- Last gear of a small gearbox, with the shaft that carries a floor robot's wheel or side brush.
- Datum: the case's inner floor on the shaft's axis; z points to the cover.
- Driven by a nylon pinion: module 0.8, 12 teeth, shift +0.3, 21.6 mm away, teeth from z 0.8 to 6.2.
- Bearings: a sintered bronze bush, bore 8, z -9.8 to -1.8; a fixed 4.2 mm spigot on the cover, z 7.2 to 10.4. The cover's boss ends at z 10.4.
- Above z 6.2 another gear comes within 6.2 mm of the axis.
- The wheel's hub has a 5.6 mm square socket, z -16.8 to -10.3. A 2.2 x 8 screw holds it from the end, through a 2 mm floor. The side brush's hub, of soft TPU, has a 5.2 mm square socket over the same length, and a 1.5 mm floor for the same screw.
- Worst load: 0.45 N m, and 12.8 N across the shaft at z -11.8. Up to 154 rpm, greased.
- 200,000 a year.

Gear and shaft are one acetal moulding: acetal runs well on nylon and bronze, and no joint between them has to carry the torque.

The gear has 42 teeth with a shift of -0.3, which suits the pinion and the centre distance. Its face is 5 mm. At 0.45 N m the tooth force is 0.45 / 0.0168 = 27 N, which makes about 18 MPa at the root. The web is cored to 2.2 mm to limit sink. Above the teeth only a slim neck of about 8 mm remains, clear of the gear overhead.

The journal is 7.85 mm, straight for its first 3 mm and then drafted. An 11 mm collar runs 0.2 mm above the case floor. A 4.4 mm bore turns on the spigot, so the shaft is held at both ends, and it also cores out the thick middle.

The end is a 5.5 mm square, 6.5 long, with a tapered pilot for the screw. Torsion there is 450 / (0.208 x 5.5³) = 13 MPa. Sharp corners on this square would lie 3.89 mm from the axis, but the drafted journal ends at a radius of 3.85 mm: they would stand 0.04 mm proud, a slight undercut in the mould. So the square's four long edges are trimmed to a drafted cone, which brings the corners in to 3.77 mm at the journal and leaves flats 5.1 mm wide there to carry the torque.

The model, in CadQuery:

```python
"""Output gear."""

from math import acos, cos, degrees, pi, radians, sin, tan
import cadquery as cq


def polar(r, angle):
    return (r * cos(radians(angle)), r * sin(radians(angle)))


WALL = 2
DRAFT = 1
STEEP = 0.6
LEAD_IN = 0.4
SMALL_PILOT = 1.75
OUTPUT_WHEEL = (0.8, 42, -0.3)
BACKLASH = 0.06
CASE_T = 1.8
GEAR_Z, GEAR_TOP = 0.8, 10.2
GEAR_PLAY = 0.15
BUSH_BORE = 8
BUSH_L = 8
JOURNAL, SQUARE, SQUARE_L, SPIGOT_D = BUSH_BORE - GEAR_PLAY, 5.5, 6.5, 4.2
SHOULDER = -CASE_T - BUSH_L - 0.5  # where an output shaft's square begins


def room(gear):
    """Radius of the gearcase's room round a gear."""
    return gear[0] * (gear[1] / 2 + 1 + gear[2]) + 0.9


def narrowing(length, angle):
    """What a drafted wall loses in radius over a length."""
    return length * tan(radians(angle))


def teeth(module, count, shift):
    """Involute teeth of 20 degrees; the first is centred on +x."""
    pitch = module * count / 2
    base, tip, root = pitch * cos(radians(20)), pitch + module * (1 + shift), pitch - module * (1.25 - shift)

    def involute(r):
        return tan(acos(base / r)) - acos(base / r)

    def half(r):
        return degrees((pi / 2 + 2 * shift * tan(radians(20)) - BACKLASH / module) / count + involute(pitch) - involute(r))

    middle, step = (3 * base + 2 * tip) / 5, 360 / count
    outline = cq.Workplane("XY", origin=(0, 0, GEAR_Z)).moveTo(*polar(root, -half(base)))
    for k in range(count):
        a = k * step
        if k:
            outline = outline.lineTo(*polar(root, a - half(base)))
        outline = (
            outline.lineTo(*polar(base, a - half(base)))
            .threePointArc(polar(middle, a - half(middle)), polar(tip, a - half(tip)))
            .lineTo(*polar(tip, a + half(tip)))
            .threePointArc(polar(middle, a + half(middle)), polar(base, a + half(base)))
            .lineTo(*polar(root, a + half(base)))
        )
    return outline.close()


def make_output_gear():
    top, floor = GEAR_Z + 5, GEAR_Z + 2.2
    end = SHOULDER - SQUARE_L

    # the toothed wheel, recessed from above
    wheel = teeth(*OUTPUT_WHEEL).extrude(top - GEAR_Z)
    recess = (
        cq.Workplane("XY", origin=(0, 0, top))
        .circle(room(OUTPUT_WHEEL) - 4.25)
        .extrude(floor - top, taper=DRAFT)
    )
    wheel = wheel.cut(recess)

    # boss, collar and a journal for the bush: straight for 3 mm, then drafted
    boss = (JOURNAL + 0.4) / 2
    boss_foot = boss + narrowing(top - floor, DRAFT)
    shaft = (
        cq.Workplane("XZ")
        .polyline([
            (0, GEAR_TOP),
            (boss - narrowing(GEAR_TOP - top, DRAFT), GEAR_TOP),
            (boss_foot, floor),
            (boss_foot, GEAR_Z),
            (5.5, GEAR_Z),
            (5.5, 0.2),
            (JOURNAL / 2, 0.2),
            (JOURNAL / 2, 0.2 - 3),
            (JOURNAL / 2 - narrowing(0.2 - 3 - SHOULDER, STEEP), SHOULDER),
            (0, SHOULDER),
        ])
        .close()
        .revolve(360, (0, 0), (0, 1))
    )

    square = (
        cq.Workplane("XY", origin=(0, 0, SHOULDER))
        .rect(SQUARE, SQUARE)
        .extrude(-SQUARE_L, taper=STEEP)
        .faces("<Z")
        .edges()
        .chamfer(0.4)
    )
    # trims the square's corners to within the journal's end: no undercut
    trim = (
        cq.Workplane("XZ")
        .polyline([
            (0, end),
            (7.4 / 2, end),
            (7.4 / 2 + narrowing(SQUARE_L, STEEP), SHOULDER),
            (0, SHOULDER),
        ])
        .close()
        .revolve(360, (0, 0), (0, 1))
    )
    square = square.intersect(trim)

    # spigot's bore with its lead-in, and the screw's pilot hole below it
    bore, bore_end = (SPIGOT_D + 0.2) / 2, SHOULDER + WALL
    mouth = LEAD_IN / (1 - tan(radians(STEEP)))  # depth at which the lead-in meets the bore
    holes = (
        cq.Workplane("XZ")
        .polyline([
            (0, GEAR_TOP),
            (bore + LEAD_IN, GEAR_TOP),
            (bore + LEAD_IN - mouth, GEAR_TOP - mouth),
            (bore - narrowing(GEAR_TOP - bore_end, STEEP), bore_end),
            (SMALL_PILOT / 2 - narrowing(bore_end - end, STEEP), bore_end),
            (SMALL_PILOT / 2, end),
            (0, end),
        ])
        .close()
        .revolve(360, (0, 0), (0, 1))
    )

    return wheel.union(shaft).union(square).cut(holes)


result = make_output_gear()
```
